- Carries 1250 A and the drive force into a vacuum interrupter's moving contact. Heights are from its outer end, contacts shut.
- Drive rod: axial M12, 18 mm engaged, 25 N m. A 22 mm spanner holds the stem between the clamp and height 36.
- Current clamp: 25 mm bore, 22 mm wide, centred at 16.5.
- Guide: 28.1 mm bore from 38.4 to 72.7; its key is 5.9 wide, reaches in to 11.7 from the axis and ends at 75.7. The guide's top, at 86, must stop the stem after 14 mm of outward travel.
- Bellows end ring: 46 mm bore, 1.2 deep, top face at 101.1.
- Vapour shield: 27 mm bore, 0.8 thick, underside at 103.2.
- Backing disc: 20 mm bore, underside at 115.5.
- Contact socket: 20 mm bore, mouth at 116.8, floor at 124.5.
- Allow 0.1 mm of filler at end ring and socket floor.
- Axial load 2,400 N; at most 3.5 A/mm² over any stretch longer than 5 mm.
- 20,000 a year, cost matters.

Oxygen-free copper carries the current and survives vacuum brazing. The 50 mm collar beside a 28 mm body decides the process: bar would start at 2.2 kg for a 0.6 kg part, so I forge it, then turn it from both ends and mill the keyway and flats.

The clamp seat is 25 across and 23 long, between 28 shoulders. Round the M12 thread it keeps 373 mm², or 3.4 A/mm². The 22 neck has 380 mm². The 19.9 tip has only 311, but it carries the current alone just where it passes the disc.

Every brazed piece lands on a shoulder or on the tip's end, with 0.1 play on diameter. A 45.9 spigot under the collar centres the end ring, and its face at height 100 meets the guide after 14 of travel.

The keyway is 6 wide and 2.5 deep. It opens at the outer end, so the guide can go on after brazing, and runs to 92, past the key's tip at full travel. Flats 22 across sit just above the clamp seat.

CAD program (OpenSCAD, mm):

```openscad
// Moving stem.

$fn = 96;

TOUCH_Z = 131;  // where the contacts meet
BRAZE_PLAY = 0.1;
FOIL_T = 0.1;
CUP_T = 2;
SHIELD_T = 0.8;
CONTACT_T = 6.5;
// tip
TIP_D = 20;
NECK_D = 22;
SEAT_D = 27;
EDGE = 0.5;
TIP_AT = CONTACT_T + FOIL_T;
DISC_AT = 15.5;
SEAT_AT = 25.5;
SHIELD_AT = 27;
COLLAR_AT = SHIELD_AT + SHIELD_T;
COLLAR_TO = 31;
SPIGOT_D = 46;
STEM_D = 28;
CLAMP_D = 25;
CLAMP_FROM = 5;
CLAMP_TO = 28;
ROD_D = 12;
ROD_DRILL = 10.2;
ROD_DEPTH = 20;
ROD_DRILL_DEPTH = 26;
ROD_SINK = 13;
KEYWAY_W = 6;
KEYWAY_DEPTH = 2.5;
KEYWAY_L = 92;
// a 22 spanner (ISO 691) holds the stem while the rod is tightened
FLATS = 22;
FLATS_FROM = 29;
FLATS_L = 9;
BELLOWS_D = 50;
SOCKET_DEPTH = 0.8;
LEDGE_T = CUP_T - SOCKET_DEPTH;  // what the bellows' socket leaves of the end ring; the spigot in it is as high
END_RING_Z = TOUCH_Z - COLLAR_TO + LEDGE_T - FOIL_T;  // the top of the bellows' end ring
eps = 0.01;

// diameter, start, end, chamfer at the start, chamfer at the end
STEM_STEPS = [
    [STEM_D, 0, CLAMP_FROM, EDGE, 0],
    [CLAMP_D, CLAMP_FROM, CLAMP_TO, 0, 0],
    [STEM_D, CLAMP_TO, TOUCH_Z - COLLAR_TO, EDGE, 0],
    [SPIGOT_D - BRAZE_PLAY, TOUCH_Z - COLLAR_TO, END_RING_Z + FOIL_T, 0, 0],
    [BELLOWS_D, END_RING_Z + FOIL_T, TOUCH_Z - COLLAR_AT, 0, EDGE],
    [SEAT_D - BRAZE_PLAY, TOUCH_Z - COLLAR_AT, TOUCH_Z - SEAT_AT, 0, EDGE],
    [NECK_D, TOUCH_Z - SEAT_AT, TOUCH_Z - DISC_AT, 0, 0],
    [TIP_D - BRAZE_PLAY, TOUCH_Z - DISC_AT, TOUCH_Z - TIP_AT, 0, EDGE],
];

module body() {
    rotate_extrude()
        polygon([
            [0, 0],
            for (s = STEM_STEPS) each [
                if (s[3] > 0) [s[0] / 2 - s[3], s[1]],
                [s[0] / 2, s[1] + s[3]],
                [s[0] / 2, s[2] - s[4]],
                if (s[4] > 0) [s[0] / 2 - s[4], s[2]],
            ],
            [0, TOUCH_Z - TIP_AT],
        ]);
}

module rod_hole() {
    translate([0, 0, -eps]) {
        cylinder(h = ROD_SINK / 2 + eps, r1 = ROD_SINK / 2 + eps, r2 = 0);
        cylinder(h = ROD_DEPTH + eps, d = ROD_D);
        cylinder(h = ROD_DRILL_DEPTH + eps, d = ROD_DRILL);
    }
}

// The keyway is open at the stem's end, so that the guide goes on after brazing.
module keyway() {
    translate([0, STEM_D / 2 - KEYWAY_DEPTH, 0])
        rotate([-90, 0, 0])
            linear_extrude(KEYWAY_W)
                hull()
                    for (side = [-1, 1])
                        translate([0, side * (KEYWAY_L - KEYWAY_W / 2)])
                            circle(d = KEYWAY_W);
}

module flats() {
    for (angle = [0, 180])
        rotate([0, 0, angle])
            translate([FLATS / 2, -STEM_D / 2, FLATS_FROM])
                cube([STEM_D, STEM_D, FLATS_L]);
}

difference() {
    body();
    rod_hole();
    keyway();
    flats();
}
```
